- One layer of the 19 mm long iron stack that carries the windings and flux of a two-phase stepper motor: 200 steps a turn, 0.137 N m at 1 A.
- All positions are from the shaft axis.
- Rotor: 18.85 mm diameter, 50 teeth at 7.2°, with a radial air gap of 0.075 mm.
- End caps: they grip the stack's corners on a 42.4 mm circle. The frame is 35 mm square.
- Four M3 tie screws pass through on a 26 mm square.
- Windings: 48 turns a pole, in a bundle 2.6 mm radially by 1.8 mm thick, on plastic liners that take 0.8 mm all round. A winding needle needs a passage 1.4 mm wide between liners, from the bore.
- The sheets must hold together as a stack before winding, without loose fasteners.
- A stack has 37 of these sheets and one end sheet at the rear, pierced right through where these have their pegs, so that both caps seat on flat faces.
- Dry indoor air, windings up to 130 °C.
- 1.85 million a year.

At 1.85 million a year the sheet comes from a progressive die, in 0.5 mm M400-50A.

Eight poles stand 45° apart, which is 6.25 rotor pitches. Neighbours are therefore a quarter pitch out of step and serve alternate phases. Each shoe has five teeth, which leaves a 2.2 mm mouth for needle and liners; a sixth tooth would cut the mouth to about 1.0 mm. The grooves are 0.7 wide and 0.45 deep with round bottoms, and leave teeth 0.49 mm wide.

The stems are 3 mm wide. The slots end at an octagon 15 mm from the axis, so the yoke is 2.5 mm at the flats. It carries half a pole's flux each way. The octagon leaves metal in the corners for the 3.2 mm screw holes.

Eight half-sheared pegs, 1.2 mm across and 0.25 high, press into 1.18 mm pits in the next sheet and hold the stack. Bore and corners are drawn at finished size: they are honed and ground on the whole stack, as single stampings would not hold the gap.

The model, in build123d:

```python
"""Stator sheet."""

from build123d import *

FRAME = 35  # NEMA 14 flange
SHEET = 0.5
HOLE_PITCH = 26  # NEMA 14 holes, shared by the tie screws and the user's screws
TIE_HOLE = 3.2
SPIGOT_D = 42.4  # H7 inside the four corner lips, k6 over the stack's corners: a light push fit, 0.023 loose to 0.018 tight
POLES = 8
POLE_ANGLE = 360 / POLES
BORE = 19  # H6
YOKE_IN, SHOE_BACK, STEM = 15, 10.8, 3
SLOT_R, SLOT_MOUTH = 0.5, 2.2  # the winding needle passes the mouth, which leaves the outer teeth as wide as the others
ROTOR_TEETH, POLE_TEETH = 50, 5  # 2 phases x 2 directions x 50 teeth: 200 steps
TOOTH_ANGLE = 360 / ROTOR_TEETH  # on rotor and poles alike
GROOVE_W, GROOVE_DEPTH = 0.7, 0.45  # between the teeth of stator and rotor: narrow, short teeth, for the torque
PEG_D, PIT_D, PEG_H = 1.2, 1.18, 0.25  # half-sheared interlocks, pressed into each other
STATOR_PEG = (15.6, 9.4)
UP = (Align.CENTER, Align.CENTER, Align.MIN)


def corners():
    return GridLocations(HOLE_PITCH, HOLE_PITCH, 2, 2)


def slots(r=0):
    return PolarLocations(r, POLES, start_angle=POLE_ANGLE / 2)


def octagon(side, diagonal=None, corner_r=0):
    with BuildSketch() as shape:
        Rectangle(2 * side, 2 * side)
        Rectangle(2 * (diagonal or side), 2 * (diagonal or side), rotation=45, mode=Mode.INTERSECT)
        if corner_r:
            fillet(shape.vertices(), corner_r)
    return shape.sketch


def groove(r):
    """A round-bottomed groove on +x, in a bore or a rim of radius r."""
    with BuildSketch() as shape:
        with Locations((r, 0)):
            SlotOverall(2 * GROOVE_DEPTH, GROOVE_W)
    return shape.sketch


def slot_rooms(inset=0, corner_r=SLOT_R):
    """The eight rooms between stems, shoes and yoke."""
    with BuildSketch() as rooms:
        add(octagon(YOKE_IN - inset))
        add(octagon(SHOE_BACK + inset), mode=Mode.SUBTRACT)
        with PolarLocations(0, POLES // 2, angular_range=180):
            Rectangle(FRAME, STEM + 2 * inset, mode=Mode.SUBTRACT)
        fillet(rooms.vertices(), corner_r)
    return rooms.sketch


def stator_pegs():
    x, y = STATOR_PEG
    return [(i * a, j * b) for a, b in ((x, y), (y, x)) for i in (-1, 1) for j in (-1, 1)]


def pole_grooves():
    return [POLE_ANGLE * pole + TOOTH_ANGLE * (k - POLE_TEETH / 2) for pole in range(POLES) for k in range(1, POLE_TEETH)]


def stator_section():
    with BuildSketch() as section:
        Rectangle(FRAME, FRAME)
        Circle(SPIGOT_D / 2, mode=Mode.INTERSECT)
        Circle(BORE / 2, mode=Mode.SUBTRACT)
        add(slot_rooms(), mode=Mode.SUBTRACT)
        with slots(SHOE_BACK):
            Rectangle(2 * STEM, SLOT_MOUTH, mode=Mode.SUBTRACT)
        with Locations([Rot(0, 0, angle) for angle in pole_grooves()]):
            add(groove(BORE / 2), mode=Mode.SUBTRACT)
        with corners():
            Circle(TIE_HOLE / 2, mode=Mode.SUBTRACT)
    return section.sketch


section = stator_section()
pegs = stator_pegs()
last = False

with BuildPart() as sheet:
    extrude(section, SHEET)
    with Locations(pegs):
        Cylinder(PIT_D / 2, SHEET if last else PEG_H, align=UP, mode=Mode.SUBTRACT)
    if not last:
        with Locations([(x, y, SHEET) for x, y in pegs]):
            Cylinder(PEG_D / 2, PEG_H, align=UP)

result = sheet.part
```
